This cover closes the front and sides of an indoor reception robot's wheeled base and takes knocks from shoes; 150 are needed a year. Heights are in mm from the floor, other sizes from the robot's centre. It dips into a band whose opening, 91 high, measures 469 x 509 with slightly bowed sides and corners of 82.5. It meets a fixed rear cover 190 behind the centre. Feet bonded inside it rest on four pins, 213 to each side and 114 before and behind. To come off, it lifts 13 and slides forward past posts on a 384 x 416 deck plate, whose top is 220 high. A lidar looks out above 226. Through the front wall pass an ultrasonic window of 63.4 x 26.4 at 175, two contacts of 63 x 4 at 109.5 and 142.5, and a round 18 receiver at 126.

At 150 a year a large injection mould would not pay, so the cover is vacuum formed from ABS, 3 mm thick, over one raised tool, then routed and painted.

The walls lean in 6 mm over 112 mm of height, about 3 degrees, so that it leaves the tool. Its lower rim is 82 mm above the floor, 9 below the top of the band, and passes the band's opening with 1.5 mm all round. Above 194 mm the wall steps in and slopes to a flat top at 224, which stays under the lidar's view and 1 mm clear of the deck.

The top opening is 370 x 400 mm. It reaches 200 mm back, past the seam, so the top is a U that is open to the rear and slides forward past the posts. The rear edge stops at 189.75, half of a 0.5 mm seam.

The front openings are cut straight from the front with a little play: 64 x 27 for the window, 65 x 5 for each contact and 18.5 for the receiver.

The part in CadQuery (millimetres):

```python
"""Base cover."""

import math
import cadquery as cq

SIDES = (1, -1)  # the robot faces -y: its left is +x
BASE_W, BASE_L, BASE_R, SIDE_R, END_R = 480, 520, 88, 2200, 1800  # plan: bowed sides and ends, round corners
FORMED = 3  # wall of the vacuum-formed ABS covers
COVER = [(7, 82, 0), (13, 194, 5), (19, 194.5, 3), (41, 224, 6), (60, 224, 0)]
DECK_OPENING = (370, 400, 60)
SONAR_Z = 175
SONAR_WINDOW = (64, 27)
DOCK_Z = 126
CONTACT_PITCH = 33
RECEIVER_D = 18
CONTACT_SLOT = (65, 5)
RECEIVER_HOLE = RECEIVER_D + 0.5
SENSOR_BACK = -227  # behind the front wall; its openings are cut from here forward
SEAM_Y = 190
SEAM = 0.5
DECK_Z = 217
BODY_Z = 255


def base_plan(inset=0):
    plan = cq.Sketch().rect(2 * BASE_W, 2 * BASE_L)
    for s in SIDES:
        side = cq.Location((s * (BASE_W / 2 - SIDE_R), 0, 0), (0, 0, 1), 90)
        end = cq.Location((0, s * (BASE_L / 2 - END_R), 0))
        plan = plan.push([side]).circle(SIDE_R - inset, mode="i")
        plan = plan.push([end]).circle(END_R - inset, mode="i")
    return plan.reset().vertices().fillet(BASE_R - inset).reset()


def tub(rows, wall=0, beyond=0):
    """The solid whose skin follows rows (inset, height, radius) round the plan, from the rim up to the flat.
    wall: so far inside that skin; beyond: so far past the rim."""
    points = [cq.Vector(i, z, 0) for i, z, _ in rows]
    ways = [(b - a).normalized() for a, b in zip(points, points[1:])]
    inward = [cq.Vector(w.y, -w.x, 0) for w in ways]
    start = points[0] + inward[0] * wall
    start += ways[0] * ((rows[0][1] - beyond - start.y) / ways[0].y)
    corners = [p + (a + b) * (wall / (1 + a.dot(b))) for p, a, b in zip(points[1:], inward, inward[1:])]
    radii = [r[2] + wall * math.copysign(1, a.cross(b).z) for r, a, b in zip(rows[1:], ways, ways[1:])]
    end = points[-1] + inward[-1] * wall

    wall_section = cq.Sketch().polygon([start, *corners, end, cq.Vector(end.x, start.y, 0), start])
    for corner, radius in zip(corners, radii):
        nearest = cq.selectors.NearestToPointSelector(corner.toTuple())
        wall_section = wall_section.reset().vertices(nearest).fillet(radius)

    path = cq.Workplane(obj=base_plan().wires().val())
    middle = (
        cq.Workplane("XY", origin=(0, 0, start.y))
        .placeSketch(base_plan(end.x - 0.01))
        .extrude(end.y - start.y)
    )
    return (
        cq.Workplane("YZ", origin=(0, -BASE_L / 2, 0))
        .placeSketch(wall_section.reset())
        .sweep(path, transition="transformed")
        .union(middle)
    )


deck_opening = (
    cq.Workplane("XY", origin=(0, 0, DECK_Z))
    .rect(*DECK_OPENING[:2])
    .extrude(10)
    .edges("|Z")
    .fillet(DECK_OPENING[2])
)

# What lies behind the cover's seam
behind_seam = cq.Workplane("XY", origin=(-BASE_W, SEAM_Y - SEAM / 2, 0)).box(
    2 * BASE_W, BASE_L, BODY_Z, centered=False
)

# Seen from the front
windows = (
    cq.Workplane("XZ", origin=(0, SENSOR_BACK, 0))
    .pushPoints([(0, SONAR_Z)])
    .rect(*SONAR_WINDOW)
    .pushPoints([(0, DOCK_Z + s * CONTACT_PITCH / 2) for s in SIDES])
    .rect(*CONTACT_SLOT)
    .extrude(40)
    .edges("|Y")
    .fillet(2)
)
receiver = cq.Workplane("XZ", origin=(0, SENSOR_BACK, DOCK_Z)).circle(RECEIVER_HOLE / 2).extrude(40)

cover = (
    tub(COVER)
    .cut(tub(COVER, FORMED, 1))
    .cut(deck_opening)
    .cut(behind_seam)
    .cut(windows)
    .cut(receiver)
)

result = cover
```
